This part is the bearing housing in the middle of a rocking rear axle, on a robot of up to 220 kg. It joins rigidly to the axle's two 4 mm steel webs, whose outer faces lie 53 mm either side of the centre; their holes will be cut to suit it. A fixed beam straddles the axle, with inner faces 60 mm either side of the same centre. A 16 mm pin runs through, in two bronze bushes pressed in from the ends. Each bush is 22 mm outside, goes 16 mm deep, and has a flange 28 mm across and 3 mm thick that runs against the beam. The axle swings 3 degrees each way under about 1.2 kN, in concrete dust. One goes in each robot, 100 a year.

The beam leaves 120 mm between its faces. Two 3 mm flanges and 1 mm of total end play bring the tube to 113 mm, so the axle swings freely but cannot wander.

It is turned from mild steel S235, which welds readily to the steel webs. The outside is 32 mm, which leaves a 5 mm wall round the 22 mm bore and a full landing for the bush flanges. The tube stands 3.5 mm out of each web, which gives the weld a corner to sit in.

Welding pulls a bore out of round and out of line, so the 22 mm bore is reamed afterwards and the bushes are pressed in last. All four edges are broken by 0.5 mm, which also leads the bushes in.

CAD program (FreeCAD, mm):

```python
"""Pivot tube. Its axis is z and one end stands on z = 0, so the axle's centre is at z = 56.5."""

import FreeCAD as App
import Part
from FreeCAD import Vector

PIVOT_BUSH_D = 22
PIVOT_TUBE_D = 32
PIVOT_TUBE_L = 113


def turned(corners):
    """Revolves a half section (radius, z) about z."""
    points = [Vector(r, 0, z) for r, z in corners]
    face = Part.Face(Part.makePolygon(points + points[:1]))
    return face.revolve(Vector(0, 0, 0), Vector(0, 0, 1), 360)


def ring(outer, inner, length, lead=0.5):
    """The half section of a sleeve with all four edges broken."""
    a, b = inner / 2, outer / 2
    return [(a, lead), (a + lead, 0), (b - lead, 0), (b, lead), (b, length - lead), (b - lead, length), (a + lead, length), (a, length - lead)]


tube = turned(ring(PIVOT_TUBE_D, PIVOT_BUSH_D, PIVOT_TUBE_L))

result = tube
Part.show(result)
```
